The body of a three-jaw centring fixture stands on a table, and heights count from the table's top. Four M12 screws from below hold it, on a 450 mm circle. Its upper face lies at 80 mm and carries the top jaws. Three jaw blocks, 120° apart, one of them 5° anticlockwise of a screw as seen from above, pass through it: necks 36 mm long radially and 71.9 mm wide, centred on 155 mm radius when open, moving 4.4 mm inward. Their flanges, 60 × 92 mm, run beneath the face with their tops at 57.9 mm. A pull plate works on the axis inside, up to 46 mm high and within 190 mm of the centre. A centring cone sits on top with a 40 mm stem, 19 mm long, clamped from beneath by a 50 mm cap. Each jaw closes with up to 3.3 kN. Parts arrive oily. Fifty a year.

Almost everything moving hangs under the face, so the body is an upturned dish: 482 mm across, 80 mm high, with a 24 mm top and a rim about 30 mm thick. The rim takes the M12 threads at 225 mm radius. Cast iron suits it: it stands still, takes little load, and jaws slide well on it. Sand casting leaves the hollow ready-made.

Inside the dish I face only a spot round the centre and the part that the jaw flanges run on, a ring from 188 to 392 mm in diameter at 58 mm height. That gives the flanges 0.1 mm of play and leaves 22 mm of iron above them.

The three slots are 72 mm wide, so the necks have 0.1 mm sideways, and 43 mm long for 36 mm of neck, the travel and some room. Their corners have 8.5 mm radii, for a sturdy cutter. The centre is bored to 40 mm for the cone's stem. On raw cast iron the clamp's cap might sit askew, so a spot 54 mm across is faced for it round the bore, up to 58 mm height like the ring, since a shallower cut may not clean up a sand casting. The stem ends 3 mm short of this spot, and the cap reaches 2 mm into the bore, so 1 mm is left to pull.

The model, in FreeCAD:

```python
"""Chuck."""

import math
import FreeCAD as App
import Part
from FreeCAD import Vector

DRAFT = 1
STOCK = 3  # on cast faces that are machined
LEAD = 0.8  # lead-in chamfers
EDGE = 0.5
PITCH, TAP_DRILL = 1.75, 10.2  # M12
CHUCK_D = 482
CHUCK_H, CHUCK_TOP_T, CHUCK_RIM, CHUCK_PCD = 80, 24, 30, 450
JAW_DEG = 95
JAW_HOLES = (155, 26)
MASTER_NECK = (36, 72)
SLIDE_RING = (188, 392)
SLIDE_Z = 58
ANGLE_PIN_DEG = 10
CHUCK_STROKE = 25
CONE_STEM = (40, 19)
CAP_SPOT_D = 54  # faced for the cap that clamps the cone
UP = Vector(0, 0, 1)


def polar(r, deg):
    return r * math.cos(math.radians(deg)), r * math.sin(math.radians(deg))


def circle_of(d, count):
    return [polar(d / 2, 360 * k / count) for k in range(count)]


def tapped(m, thread, spots):
    """Cutters for tapped holes that go up from z = 0, with their drill points."""
    r, depth = TAP_DRILL / 2, thread + 3 * PITCH
    tools = []
    for x, y in spots:
        tools += [
            Part.makeCylinder(m / 2, thread, Vector(x, y, 0)),
            Part.makeCylinder(r, depth, Vector(x, y, 0)),
            Part.makeCone(r, 0, 0.3 * TAP_DRILL, Vector(x, y, depth)),
        ]
    return tools


def cast_boss(r, root, end):
    """A drafted round boss, of radius r at its end."""
    height = end - root
    return Part.makeCone(r + height * math.tan(math.radians(2 * DRAFT)), r, height, Vector(0, 0, root))


CHUCK_SCREWS = circle_of(CHUCK_PCD, 4)
JAW_STROKE = CHUCK_STROKE * math.tan(math.radians(ANGLE_PIN_DEG))


def chuck_body():
    body = cast_boss(CHUCK_D / 2 - 2, -STOCK, CHUCK_H + STOCK)
    body = body.cut(cast_boss(CHUCK_D / 2 - CHUCK_RIM - 2, -STOCK, CHUCK_H - CHUCK_TOP_T))
    body = body.makeFillet(10, [e for e in body.Edges if abs(e.CenterOfMass.z - CHUCK_H + CHUCK_TOP_T) < 0.01])
    return body.cut(cast_boss(CONE_STEM[0] / 2 - STOCK - 1, CHUCK_H - CHUCK_TOP_T, CHUCK_H + STOCK))


def jaw_way():
    """The slot that a master jaw slides in."""
    travel = math.ceil(JAW_STROKE)
    length, width = MASTER_NECK[0] + travel + 2, MASTER_NECK[1]
    corner = Vector(JAW_HOLES[0] - travel / 2 - length / 2, -width / 2, 0)
    slot = Part.makeBox(length, width, CHUCK_H, corner)
    return slot.makeFillet(8.5, [e for e in slot.Edges if e.BoundBox.ZLength > 1])


def make_chuck():
    chuck = chuck_body().common(Part.makeCylinder(CHUCK_D / 2 + 5, CHUCK_H))
    rims = [
        e for e in chuck.Edges
        if min(abs(e.CenterOfMass.z), abs(e.CenterOfMass.z - CHUCK_H)) < 0.01
        and e.BoundBox.XMax > CHUCK_D / 2 - 5
    ]
    chuck = chuck.makeChamfer(EDGE, rims)

    # A bore with a lead-in at its mouth
    r = CONE_STEM[0] / 2
    chuck = chuck.cut(Part.makeCylinder(r, CHUCK_H))
    chuck = chuck.cut(Part.makeCone(r, r + LEAD, LEAD, Vector(0, 0, CHUCK_H - LEAD)))

    chuck = chuck.cut(Part.makeCylinder(CAP_SPOT_D / 2, SLIDE_Z))
    ring = Part.makeCylinder(SLIDE_RING[1] / 2, SLIDE_Z).cut(Part.makeCylinder(SLIDE_RING[0] / 2, SLIDE_Z))
    chuck = chuck.cut(ring)

    way = jaw_way()
    chuck = chuck.cut([way.rotated(Vector(0, 0, 0), UP, JAW_DEG + 120 * k) for k in range(3)])
    chuck = chuck.cut(tapped(12, 24, CHUCK_SCREWS))
    return chuck.removeSplitter()


result = make_chuck()
Part.show(result)
```
